This lid closes the terminal box of an industrial motor against dust and water jets and comes off with a hand tool for wiring. The box's rim, the datum, is flat and 144 x 154 mm outside, with four M5 threads 12 mm deep at 132 x 142 about its centre. A sponge gasket, 4 mm thick and 145 x 155 mm, lies on the rim, with 9 mm holes round the screws, and must end up squeezed by 25 to 40% however hard the screws are pulled. The lid has to be earthed through its fixing and shrug off knocks. Everything inside the box stays at least 20 mm below the rim. Each of 6,000 motors a year takes one.

Squeeze must not depend on the fitter, so four bosses under the lid, 2.5 mm high, run down onto the rim and stop the sponge at 37%. They are 8.6 across and pass through the gasket's holes. The screws then clamp metal to metal, and they also earth the lid.

I choose die-cast A380: a metal lid takes knocks, and at this volume the die gives bosses, skirt and cored holes with little further work. The lid is 154 x 164 mm. A skirt 6 deep hangs about 3.5 mm below the rim, so a jet can't strike the sponge directly, with roughly 2 mm of play round the box.

A flat plate this wide would flex between its corner screws, so the middle rises 11 mm in a crown with cut-off corners, about 3 mm thick. The screw heads sit on the 4 mm border beside it. Skirt, crown and holes all taper for the die.

CAD program (CadQuery, mm):

```python
"""Lid, as fitted; z = 0 is the underside of its border, 2.5 above the box's rim."""

import cadquery as cq

LID_SCREWS = (132, 142)
GASKET_GAP = 2.5
LID_BOSS_D = 8.6
LID_L, LID_W, LID_T, LID_SKIRT, LID_WALL, CROWN_H, CROWN_RUN = 154, 164, 4, 6, 3, 11, 6
CLEARANCE = {5: 5.5, 6: 6.6, 10: 11}
lid_screws = cq.Workplane("XY").rarray(*LID_SCREWS, 2, 2)


def rounded_rect(length, width, radius):
    return cq.Sketch().rect(length, width).vertices().fillet(radius)


def octagon(length, width, corner, radius=3):
    return (
        cq.Sketch()
        .rect(length, width)
        .vertices()
        .chamfer(corner)
        .reset()
        .vertices()
        .fillet(radius)
    )


def crown(z, inset):
    """The outline of the lid's raised centre."""
    outline = octagon(LID_L - 12 - 2 * inset, LID_W - 12 - 2 * inset, 25 - inset / 2)
    return outline.moved(cq.Location(cq.Vector(0, 0, z)))


def cones(bottom_radius, top_radius, height, z):
    """A cone standing on height z at each lid screw."""
    cone = cq.Solid.makeCone(bottom_radius, top_radius, height, cq.Vector(0, 0, z))
    return lid_screws.eachpoint(lambda loc: cone.moved(loc))


def lid_room():
    room = (
        cq.Workplane("XY", origin=(0, 0, -LID_SKIRT))
        .placeSketch(rounded_rect(LID_L - 2 * LID_WALL, LID_W - 2 * LID_WALL, 4))
        .extrude(LID_SKIRT, taper=4)
    )
    raised = (
        cq.Workplane("XY")
        .placeSketch(crown(0, 4), crown(LID_T + CROWN_H - LID_WALL, CROWN_RUN + 2))
        .loft(ruled=True)
    )
    bosses = cones(LID_BOSS_D / 2 - 0.1, LID_BOSS_D / 2, GASKET_GAP, -GASKET_GAP)
    return room.union(raised).cut(bosses)


lid = (
    cq.Workplane("XY", origin=(0, 0, -LID_SKIRT))
    .placeSketch(rounded_rect(LID_L, LID_W, 6))
    .extrude(LID_SKIRT + LID_T, taper=2)
    .faces(">Z")
    .edges()
    .fillet(1)
)
raised_centre = (
    cq.Workplane("XY")
    .placeSketch(crown(LID_T, 0), crown(LID_T + CROWN_H, CROWN_RUN))
    .loft(ruled=True)
)
lid = lid.union(raised_centre).cut(lid_room())
lid = lid.cut(cones(CLEARANCE[5] / 2, CLEARANCE[5] / 2 + 0.5, GASKET_GAP + LID_T, -GASKET_GAP))

result = lid
```
